Between its wheels, each of the robot's tracks is held down by a pair of rollers, one either side of a thin arm. The two of a pair are identical. With two tracks that makes four per robot, 160 a year.

Measure from the track's centre plane:
- Arm and shim fill the first 5 mm.
- An 8 mm bolt is the axle. Two 608 bearings (8 × 22 × 7 mm) per roller sit from 5 to 12 and from 13 to 20 mm, with a 1 mm shim between their inner rings.
- The track's guide ribs start at 28 mm.
- The axle stands 40 mm above the tips of the polyurethane teeth that the roller runs on.

On a step's edge each roller carries about 175 N, and three times that when the robot drops. It turns at up to 370 rpm in mud and water.

Acetal suits this place: it doesn't rust and hardly swells, it is kind to polyurethane teeth, and it turns cleanly from rod.

The axle's height gives the diameter, 80 mm. The tread runs from 6 to 26 mm, which keeps 2 mm from the guide ribs. Its corners are chamfered 1.5 mm so that they don't cut into the belt.

Both bearing seats are 21.92 mm, 0.08 mm under the ring, because plastic yields and needs a firmer press than metal would. A 1 mm lip between them stops each outer ring and so fixes the roller sideways both ways. It matches the shim between the inner rings, so tightening the bolt doesn't load the balls.

A 30 mm boss reaches in to the shim at 5 mm, while the rest stands 1 mm further back. The outer face is dished back to 20 mm, level with the bearing, which saves weight and sinks the bolt's head.

The part in build123d (millimetres):

```python
"""Roller. Half of a middle roller; z runs from the middle of the track."""

from types import SimpleNamespace as Sizes
from build123d import *

LEAD_IN = 0.5
TIGHT_IN_PLASTIC = 0.08
BEARING = {"608": (8, 22, 7), "6004": (20, 42, 12), "6804": (20, 32, 7), "6805": (25, 37, 7), "6806": (30, 42, 7), "6808": (40, 52, 7), "6905": (25, 42, 9),
           "6907": (35, 55, 10), "7200B": (10, 30, 9), "30202": (15, 35, 11.75), "32004": (20, 42, 15), "30-8": (8, 22, 11), "3802": (15, 24, 7)}
WHEEL = Sizes(teeth=52, wide=54, rim_r=73, centre_r=36, spokes=24, spoke=5, sweep=-50, web=12, seat=207, screw_r=26, peg=6, sleeve=7)
FLIPPER = Sizes(y=149.5, wide=50, rib=3, rib_high=4, long=260.6, tip_teeth=22, web=8, face=153.5, hub_l=25.5, slacken=6.5, tighten=2.5,
                angle=3.5 * 360 / WHEEL.teeth, slots=[(103, 66), (130, 58), (157, 50), (183, 41), (208, 30)], slot=10.5)
ROLLER = Sizes(x=-41, d=80, wide=26, posts=[(121, 53), (164, 26)], post_d=22, arm=FLIPPER.web)
TWIN_WHEEL = Sizes(bearings=(5, 13), boss=30, back=6, dish=16)  # from the middle of the arm between its halves
ADD = Mode.ADD
CUT = Mode.SUBTRACT
DOWN = (Align.CENTER, Align.CENTER, Align.MAX)
WAYS = {"+X": (1, 0, 0), "-X": (-1, 0, 0), "+Y": (0, 1, 0), "-Y": (0, -1, 0), "+Z": (0, 0, 1), "-Z": (0, 0, -1)}
CENTRE = [(0, 0)]


def outline(*corners):
    """A polygon; a third number rounds that corner."""
    with BuildSketch() as s:
        Polygon(*[c[:2] for c in corners], align=None)
        for x, y, r in (c for c in corners if len(c) == 3):
            fillet(s.vertices().sort_by_distance((x, y, 0))[0], r)
    return s.sketch


def discs(d, points=CENTRE):
    with BuildSketch() as s:
        with Locations(*points):
            Circle(d / 2)
    return s.sketch


def pad(sketch, a, b, plane=Plane.XY, mode=ADD):
    """Extrudes a sketch between two levels above a plane."""
    extrude(plane.offset(min(a, b)) * sketch, abs(b - a), dir=plane.z_dir, mode=mode)


def pocket(sketch, a, b, plane=Plane.XY):
    pad(sketch, a, b, plane, CUT)


def turned(*corners, plane=Plane.XY, mode=ADD):
    """Revolves corners (diameter, level) about the plane's normal; a third number chamfers that corner."""
    points, plain = [], [Vector(c[0] / 2, c[1]) for c in corners]
    for k, c in enumerate(corners):
        beside = (plain[k - 1], plain[(k + 1) % len(plain)])
        points += [plain[k] + (p - plain[k]).normalized() * c[2] for p in beside] if len(c) == 3 else [plain[k]]
    revolve(plane.location * (Plane.XZ * outline(*[(p.X, p.Y) for p in points])), Axis(plane.origin, plane.z_dir), mode=mode)


def spots(points, level, way="+Z"):
    """Places on a face that looks that way; points are the other two coordinates, in the order x, y, z."""
    axis = "XYZ".index(way[1])
    return [Location(Plane((*p[:axis], level, *p[axis:]), x_dir=WAYS["+X" if axis else "+Y"], z_dir=WAYS[way])) for p in points]


def drilled(places, d, depth):
    with Locations(*places):
        Cylinder(d / 2, depth, align=DOWN, mode=CUT)


def seat(places, d, depth, lead=LEAD_IN):
    """A bore with a lead-in."""
    drilled(places, d, depth)
    with Locations(*places):
        Cone(d / 2, d / 2 + lead, lead, align=DOWN, mode=CUT)


def housed_in_plastic(size):
    return BEARING[size][1] - TIGHT_IN_PLASTIC


def twin_wheel_boss():
    """Two 608 bearings, with a lip between them that locates the wheel both ways."""
    (inner, outer), (_, d, wide) = TWIN_WHEEL.bearings, BEARING["608"]
    pad(discs(TWIN_WHEEL.boss), inner, outer + wide)
    seat(spots(CENTRE, inner, "-Z") + spots(CENTRE, outer + wide), housed_in_plastic("608"), wide)
    pocket(discs(d - 3), inner, outer)


w, dish = TWIN_WHEEL, TWIN_WHEEL.bearings[1] + BEARING["608"][2]
with BuildPart() as p:
    turned((0, w.back), (ROLLER.d, w.back, 1.5), (ROLLER.d, ROLLER.wide, 1.5), (66, ROLLER.wide), (60, dish), (0, dish))
    twin_wheel_boss()

result = p.part
```
